A wafer arm tilts on a pin and is 98 g mm heavier on one side. This piece turns with the pin inside the hub: it balances the arm, lets two springs centre it, and stops its tilt at 4.1° each way.

In mm from the pin's axis, at the middle of the slot in the hub:
- The pin has a 3.16 square, and must not slide out.
- The slot is 6.5 wide. Its roof is 3.5 above the axis, its closed end 5.3 away on the heavy side, with corners of 2.2 radius; the other side is open. Stay within 5 below the axis when level.
- The springs, 2.6 across, press from above and below, 17 out on the light side and 6.1 sideways. Their ends stand at heights 1.15 and 0.35 in a 3.3 bore, reached through a slot 2 wide; bore and slot are open below for assembly.
- A 5.4 stop hole in the hub's side wall lies 24 out, at axis height.
- A knock brings 756 N mm.
- Conductive and rustproof; 300 a year.

There is little room, so density matters. A solid bar of this size gives only about 43 g mm in aluminium but about 123 in stainless. I use 303, milled from square bar.

The bar is 5.8 wide and 7.5 high, and reaches 27 mm out on the light side and 4.5 on the other. A hollow in its underside, 4 wide and 12 long, takes off about 23 g mm and brings it to balance.

The knock's torque goes through a broached 3.2 mm square. An M2.5 screw from below keeps the pin from sliding and takes up the square's 0.04 mm of play. A dog-point screw threads through the tail, 24 mm out: its 2 mm point has 1.7 mm each way in the hole, which is 4.1°, and takes 756 / 24 = 32 N.

A paddle 0.8 thick and 2.8 across reaches sideways between the springs, on a 1.2 mm neck that, with its fillets, clears the slot by about 0.3 mm a side when level. The heel is rounded to 2 mm to suit the slot's closed end.

The part in CadQuery (millimetres):

```python
"""Counterweight."""

import cadquery as cq

PIVOT_Y = 10
PIVOT_Z = 5
EDGE = 0.3  # edge breaks and lead-ins
SQUARE = 3.2
WEIGHT_X, WEIGHT_W, WEIGHT_TAIL, WEIGHT_TOP = 9.4, 5.8, -17, 8
WEIGHT_BOTTOM, WEIGHT_HEEL, WEIGHT_HEEL_R, WEIGHT_TAIL_R = 0.5, 4.5, 2, 0.5
HOLLOW_FROM, HOLLOW_TO, HOLLOW_W, HOLLOW_DEPTH = 4, 16, 4, 6.5  # the bar is hollowed near the pivot, so far that it balances the arm
STOP_ARM = 24
SPRING_X, SPRING_ARM, SPRING_ROOF = 6.2, 17, 8.9
SPRING_L = 2.75
PADDLE_D, PADDLE_T, PADDLE_NECK, PADDLE_R = 2.8, 0.8, 1.2, 0.8
M25 = (2.5, 0.45, 3, 1.3, 1.2)
M3 = (3, 0.5, 6, 1.5, 2)
WEIGHT_MID = WEIGHT_X + WEIGHT_W / 2
PADDLE_TOP = SPRING_ROOF - SPRING_L

# the counterweight, about the middle of its bore
weight = (
    cq.Workplane("XY", origin=(0, WEIGHT_TAIL - PIVOT_Y, WEIGHT_BOTTOM - PIVOT_Z))
    .box(
        WEIGHT_W,
        WEIGHT_HEEL + PIVOT_Y - WEIGHT_TAIL,
        WEIGHT_TOP - WEIGHT_BOTTOM,
        centered=(True, False, False),
    )
    .edges("|Z and >Y")
    .fillet(WEIGHT_HEEL_R)
    .edges("|Z and <Y")
    .fillet(WEIGHT_TAIL_R)
    .faces(">Z")
    .edges()
    .chamfer(EDGE)
)

# the paddle between the centring springs, and the hollow in the underside
spring = SPRING_X - WEIGHT_MID
paddle_plane = cq.Workplane("XY", origin=(0, -SPRING_ARM, PADDLE_TOP - PIVOT_Z))
paddle = (
    paddle_plane.rect(WEIGHT_W, 2 * PADDLE_D)
    .extrude(-PADDLE_T)
    .union(paddle_plane.center(spring / 2, 0).rect(-spring, PADDLE_NECK).extrude(-PADDLE_T))
    .union(paddle_plane.center(spring, 0).circle(PADDLE_D / 2).extrude(-PADDLE_T))
    .edges("|Z")
    .filter(lambda e: abs(abs(e.Center().y + SPRING_ARM) - PADDLE_NECK / 2) < 0.01)
    .fillet(PADDLE_R)
)
hollow = (
    cq.Workplane("XY", origin=(0, -(HOLLOW_FROM + HOLLOW_TO) / 2, WEIGHT_BOTTOM - PIVOT_Z))
    .slot2D(HOLLOW_TO - HOLLOW_FROM, HOLLOW_W, 90)
    .extrude(HOLLOW_DEPTH)
)
weight = weight.union(paddle).cut(hollow)

# the square for the pin, its lead-in, and the thread for the screw that keeps the pin in
side = cq.Workplane("YZ", origin=(WEIGHT_W / 2, 0, 0))
weight = (
    weight.cut(cq.Workplane("XY").box(WEIGHT_W, SQUARE, SQUARE))
    .copyWorkplane(side)
    .pushPoints([(0, 0)])
    .cskHole(SQUARE - 2 * EDGE, SQUARE + 2 * EDGE, 90, depth=WEIGHT_W)
    .cut(cq.Workplane("XY").circle(M25[0] / 2).extrude(WEIGHT_BOTTOM - PIVOT_Z))
)

# the thread for the stop screw, through the tail
weight = (
    weight.copyWorkplane(side)
    .pushPoints([(-STOP_ARM, 0)])
    .cskHole(M3[0], M3[0] + 2 * EDGE, 90, depth=WEIGHT_W)
)

result = weight
```
